People in gloves pull an air shower's door open by this grip, many times a day. It joins two round feet on the door's face, 215 mm apart. Each foot is 10 mm high and ends in a spigot 21.2 mm across and 8 mm long, pointing straight out; the grip is fixed over these for good.

A gloved hand needs at least 40 mm between grip and door, and nothing may stand out more than 90 mm from the door's face. The worst load is a 400 N pull on the locked door. Alcohol and detergent wipe it, so it must be smooth, without pockets. 1600 a year are needed.

I bend a tube rather than join three pieces, because it leaves no corner to clean. It is 304 stainless steel, 25.4 mm outside with a 2 mm wall. The bore is 21.4 mm, which slides over the spigots with 0.2 mm to spare, and the outside suits a gloved hand.

Under 400 N at mid-grip, taken as a beam on two supports, the moment is 400 x 215 / 4 = 21,500 N mm. The tube's section modulus is about 800 mm³, so the stress is 27 MPa.

The grip's centre line runs 62 mm from the door. That leaves 49 mm for the fingers and brings the outside to 75 mm. Two bends of 40 mm radius, 1.6 times the diameter, are made over a mandrel to keep the tube round. Between bend and foot 12 mm stay straight, so the 8 mm spigot never meets the curve. The tube is polished after its feet are welded on, and the joint is dressed in the same step.

The model, in build123d:

```python
"""Handle tube."""

from build123d import *

HANDLE_CENTRES = 215
HANDLE_D = 25.4
HANDLE_OUT = 62
HANDLE_BEND = 40
HANDLE_WALL = 2
ROSE_H = 10

end = HANDLE_CENTRES / 2
with BuildPart() as tube:
    with BuildLine(Plane.YZ):
        FilletPolyline((-end, ROSE_H), (-end, HANDLE_OUT), (end, HANDLE_OUT), (end, ROSE_H), radius=HANDLE_BEND)
    with BuildSketch(Plane((0, -end, ROSE_H))):
        Circle(HANDLE_D / 2)
        Circle(HANDLE_D / 2 - HANDLE_WALL, mode=Mode.SUBTRACT)
    sweep()

result = tube.part
```
